Two of these hold a control box of about 2 kg on the outside of a camera mount's truss in an aircraft, one at each end of the box, so 24 are made a year. From the midpoint between two solid spots on the truss, which lie 103 mm above and below it, the box's two fixing points are 76 mm toward the box's middle and 38 mm above and below. The box's back stands 22 mm off the truss, because 5 mm leads pass behind it, and its near edge starts 21 mm or more from the line of the truss spots. The box's middle is about 70 mm from the truss. The box must come off without disturbing the bracket, and the bracket's own fixings must be reachable with the box in place.

Load is small: half the box is 10 N at 70 mm, 0.7 N m. The shape follows from the four spots. Two legs splay to the truss spots, two arms reach to the box, and a 16 mm bar ties them, all in one flat piece 22 mm thick that sets the gap by itself.

The feet lie outside the box's edge, so their M6 screws can be reached past it; the heads sink 7 mm. The box screws into M5 threads in the arms and comes off alone.

Solid, it would be needlessly heavy. Pockets 19.5 mm deep, open toward the truss, leave a 2.5 mm floor on the box side and walls of 2.5 to 3 mm along the bar and arms. The pockets in the two legs are 10 mm wide, not 14 mm like those in the arms: at 14 mm the wall at the inside of each knee, where leg meets bar, would thin to 0.65 mm over the full 19.5 mm, too thin to mill soundly. At 10 mm it keeps 2.65 mm there. The outline is symmetrical about its middle, so the same piece, turned half round, serves the other end. It is milled from 6061-T6.

The model, in build123d:

```python
"""Box bracket.

x points away from the truss, whose face is at x = 270, y toward the box's middle, z up.
The midpoint between the two truss spots is at y = 42, z = 181.
"""

import math
from dataclasses import dataclass, replace
from build123d import *

INSIDE, PLATE, FLOOR = 256, 14, 2.5          # half width between the trusses, plate, pocket floor
OUTSIDE = INSIDE + PLATE
BOX_X0 = 292
BOX_WALL = 2
BONDED_SEAL = 1
BRACKET_MID, BRACKET_FEET, BRACKET_TABS = (223, 181), (42, 103), (118, 38)
PITCH = {2.5: 0.45, 3: 0.5, 4: 0.7, 5: 0.8, 6: 1, 8: 1.25}
CLEARANCE = {2.5: 2.9, 3: 3.4, 4: 4.5, 5: 5.5, 6: 6.6, 8: 9}
CAP, BUTTON, FLAT = "ISO4762", "ISO7380", "ISO10642"
HEADS = {CAP: {2.5: (4.5, 2.5, 2), 3: (5.5, 3, 2.5), 4: (7, 4, 3), 5: (8.5, 5, 4), 6: (10, 6, 5), 8: (13, 8, 6)},
         BUTTON: {3: (5.7, 1.65, 2), 4: (7.6, 2.2, 2.5), 8: (14, 4.4, 5)},
         FLAT: {3: (6.72, 1.86, 2), 4: (8.96, 2.48, 2.5), 5: (11.2, 3.1, 3)}}   # across, high, key
X = Vector(1, 0, 0)
CUT = Mode.SUBTRACT
UPRIGHT, HANGING = (Align.CENTER, Align.CENTER, Align.MIN), (Align.CENTER, Align.CENTER, Align.MAX)


@dataclass(frozen=True)
class Screws:
    """Screws of one size. A place is the middle of the head's bearing face, z pointing out; grip reaches to the tapped piece."""
    kind: str
    d: float
    length: float
    grip: float
    places: tuple
    sink: float = 0
    grade: str = ""   # the property class of an alloy steel screw; the others are stainless

    def at(self, *frames):
        return replace(self, places=tuple(frame * place for frame in frames for place in self.places))

    def both_sides(self):
        flip = lambda v: (-v.X, v.Y, v.Z)
        return replace(self, places=self.places + tuple(facing(flip(p.position), flip(Plane(p).z_dir)) for p in self.places))


def facing(spot, way):
    return Location(Plane(origin=spot, z_dir=way))


def screws(kind, d, length, grip, way, spots, sink=0, grade=""):
    return Screws(kind, d, length, grip, tuple(facing(spot, way) for spot in spots), sink, grade)


BRACKET_SCREWS = screws(CAP, 6, 25, 15, X, [(OUTSIDE + 15, BRACKET_FEET[0], BRACKET_MID[1] + s * BRACKET_FEET[1]) for s in (1, -1)], 7)
BOX_SCREWS = screws(CAP, 5, 12, BOX_WALL + BONDED_SEAL, X, [(BOX_X0 + BOX_WALL + BONDED_SEAL, BRACKET_TABS[0], BRACKET_MID[1] + s * BRACKET_TABS[1]) for s in (1, -1)])


def side(x):
    return Plane.YZ.offset(x)


def outline(points, r=0):
    """A polygon. A third number at a corner is its radius or, if negative, its chamfer; r holds for the others."""
    spots, turns, edges = [Vector(*p[:2]) for p in points], [], []
    for k, p in enumerate(spots):
        size = points[k][2] if len(points[k]) > 2 else r
        a, b = (spots[k - 1] - p).normalized(), (spots[(k + 1) % len(spots)] - p).normalized()
        half = math.radians(a.get_angle(b)) / 2
        back = size / math.tan(half) if size > 0 else -size
        turns.append((p + a * back, p + (a + b).normalized() * (size / math.sin(half) - size) if size > 0 else None, p + b * back))
    for (start, middle, end), (onward, _, _) in zip(turns, turns[1:] + turns[:1]):
        if (end - start).length > 1e-6:
            edges.append(Edge.make_three_point_arc(start, middle, end) if middle is not None else Edge.make_line(start, end))
        if (onward - end).length > 1e-6:
            edges.append(Edge.make_line(end, onward))
    face = Face(Wire(edges))
    return face if face.normal_at().Z > 0 else -face


def shape(points, r=0, mode=Mode.ADD):
    add(outline(points, r), mode=mode)


def slot(a, b, width, mode=Mode.ADD):
    with Locations(((a[0] + b[0]) / 2, (a[1] + b[1]) / 2)):
        SlotCenterToCenter(math.dist(a, b), width, rotation=math.degrees(math.atan2(b[1] - a[1], b[0] - a[0])), mode=mode)


def bores(places, d, depth, lead=0):
    """Holes from each place down its z, with a lead-in chamfer."""
    with Locations(*places):
        Cylinder(d / 2, depth, align=HANGING, mode=CUT)
        if lead:
            Cone(d / 2, d / 2 + lead, lead, align=HANGING, mode=CUT)


def clearance(*sets):
    for s in sets:
        across, high, _ = HEADS[s.kind][s.d]
        bores([p * Pos(0, 0, 0.5) for p in s.places], CLEARANCE[s.d], s.grip + 1)
        with Locations(*s.places):
            if s.kind == FLAT:
                Cone(s.d / 2, across / 2, high, align=HANGING, mode=CUT)
            if s.sink:
                Cylinder(across / 2 + 0.5, s.sink, align=UPRIGHT, mode=CUT)


def tapped(*sets):
    for s in sets:
        mouths = [p * Pos(0, 0, 0.5 - s.grip) for p in s.places]
        deep = math.ceil(s.length - s.grip + 1.5 * PITCH[s.d]) + 0.5
        bores(mouths, s.d, deep)
        bores(mouths, round(s.d - PITCH[s.d], 2), deep + 2 * PITCH[s.d])


(y, z), (tab_y, tab_z), mid = BRACKET_FEET, BRACKET_TABS, BRACKET_MID[1]
with BuildPart() as part:
    with BuildSketch(side(OUTSIDE)):
        half = [(60, 60, 7), (y - 16, z + 1, 4), (y + 2, z + 13, 4), (82, 64, 7), (82, tab_z + 10, 7), (tab_y + 10, tab_z + 10, 6), (tab_y + 10, tab_z - 10, 6), (76, tab_z - 10, 7)]
        shape([(u, mid + v, r) for u, v, r in half] + [(u, mid - v, r) for u, v, r in half[::-1]])
    extrude(amount=BOX_X0 - OUTSIDE)
    with BuildSketch(side(OUTSIDE)):   # lightening pockets
        slot((68, mid - 18), (68, mid + 18), 11)
        for s in (1, -1):
            slot((70, mid + s * tab_z), (tab_y - 13, mid + s * tab_z), 14)
            slot((70, mid + s * 58), (52, mid + s * 87), 10)   # narrower, for the wall at the knee
    extrude(amount=BOX_X0 - FLOOR - OUTSIDE, mode=CUT)
    clearance(BRACKET_SCREWS)
    tapped(BOX_SCREWS)

result = part.part
```
